- Job: ties together the front ends of the two side plates of a tracked carrier's frame.
- Datum: the bar's own centre line, which runs straight across the vehicle.
- The side plates' inner faces are 588 mm apart and square to the line.
- Two upright plates, 245 mm either side of the middle, are welded to the bar's front and top.
- Load: the track pulls back on an axle that overhangs each side plate. This spreads the plates at the nose with up to 7 kN along the bar.
- Room: clamp nuts of the track tensioner sit inside the plates. Their washers come within 39 mm above the line, and a socket must reach them.
- Outdoors, in mud and water.
- 50 a year.

The load is a straight pull, so almost any section would carry it. What decides the shape is the two plates welded to its front and top: they want flat faces at right angles. A square tube gives both, and resists bending when the frame racks, which a flat bar would not.

I take 40 × 40 × 2 mm tube in S235. Its section is about 290 mm², so 7 kN makes only 24 MPa; stronger steel would gain nothing. The top face lies 20 mm above the centre line, which leaves 19 mm to the washers above for a socket.

The bar is sawn square to 588 mm and butts against both side plates, where it is welded all round. That closes the tube against water. It has no holes, so the saw cut is the only operation before welding.

The part in FreeCAD (millimetres):

```python
"""Nose bar. Its centre line is the z axis, from one end at z = 0 to the other at 588; the vehicle's middle is at z = 294. x points to the rear, y up."""

import FreeCAD as App
import Part
from FreeCAD import Vector

HULL_X = 300
SIDE_T = 6
BAR, BAR_WALL, BAR_R = 40, 2, 4  # square tube: side, wall, outer corner radius
INSIDE_X = HULL_X - SIDE_T
width = BAR
height = BAR
wall = BAR_WALL
radius = BAR_R
length = 2 * INSIDE_X


def rounded_bar(w, h, r):
    box = Part.makeBox(w, h, length, Vector(-w / 2, -h / 2, 0))
    corners = [e for e in box.Edges if abs(e.BoundBox.ZLength - length) < 0.01]
    return box.makeFillet(r, corners)


outside = rounded_bar(width, height, radius)
inside = rounded_bar(width - 2 * wall, height - 2 * wall, radius - wall)
tube = outside.cut(inside)

result = tube
Part.show(result)
```
